At the loading end of a roaster, an upright end plate stands on the frame's top cross-rail, which is the piece wanted here. The frame is 700 mm wide outside, and the rail meets a 30 mm square long rail at each corner, flush outside and on top. Two M8 bolts pass down through the plate's foot and the rail, 250 mm either side of the middle, and are tightened hard. Plate, tray, bearing and their share of the drum weigh about 60 kg. Make 200 a year, for a frame that is wiped down daily.

Two things matter: the corners must close, and two hard-tightened bolts must not crush the rail. It is 304 square tube, 30 × 30 × 2 mm, mitred at both ends to 700 mm on the long side and 640 mm on the short one.

At 250 mm each side of the middle a 16.2 mm hole goes through top and bottom. Each takes a 16 mm tube sleeve as long as the rail is deep, so the bolt clamps on the sleeve and not on 2 mm walls. The holes are countersunk to 18.6 mm on both faces. The weld lies in that groove and can be dressed flush, so the plate's foot sits flat.

With 295 N at each bolt, 85 mm from the corner's centre line, the moment is 25 N m. Even without counting the welded sleeve, the drilled section sees about 26 MPa.

CAD program (CadQuery, mm):

```python
"""Mouth rail."""

import cadquery as cq

SIDES = (-1, 1)
WIDTH = 700
TUBE, WALL, TUBE_R = 30, 2, 3
OUTER_BOLT_Y = 250
SLEEVE, WELD_PREP = {8: (16, 3), 14: (24, 4)}, 1.2  # tube that keeps a bolt from crushing the frame


def tube(length, size=TUBE, mitres=(0, 0)):
    """Square tube along x, measured on its centre line; a mitre leaves the -y side long."""
    a, b = [m * size / 2 for m in mitres]
    stock = length + 2 * size
    bore = (
        cq.Workplane("XY")
        .box(stock, size - 2 * WALL, size - 2 * WALL)
        .edges("|X").fillet(TUBE_R - WALL)
    )
    ends = (
        cq.Workplane("XY")
        .polyline([(-length / 2 - 2 * a, -size), (length / 2 + 2 * b, -size),
                   (length / 2 - 2 * b, size), (2 * a - length / 2, size)])
        .close()
        .extrude(size, both=True)
    )
    return (
        cq.Workplane("XY")
        .box(stock, size, size)
        .edges("|X").fillet(TUBE_R)
        .cut(bore)
        .intersect(ends)
    )


FOOT_HOLES = [s * OUTER_BOLT_Y for s in SIDES]
SLEEVE_HOLE = {bolt: d + 0.2 for bolt, (d, _) in SLEEVE.items()}


def make_end_rail():
    return tube(WIDTH - TUBE, mitres=(1, 1))


blank = make_end_rail()
places = [(x, 0) for x in FOOT_HOLES]
d = SLEEVE_HOLE[8]
size = TUBE

result = (
    blank
    .faces(">Z").workplane(origin=(0, 0, 0))
    .pushPoints(places)
    .cskHole(d, d + 2 * WELD_PREP, 90, depth=size / 2)
    .faces("<Z").workplane(origin=(0, 0, 0))
    .pushPoints(places)
    .cskHole(d, d + 2 * WELD_PREP, 90, depth=size / 2)
)
```
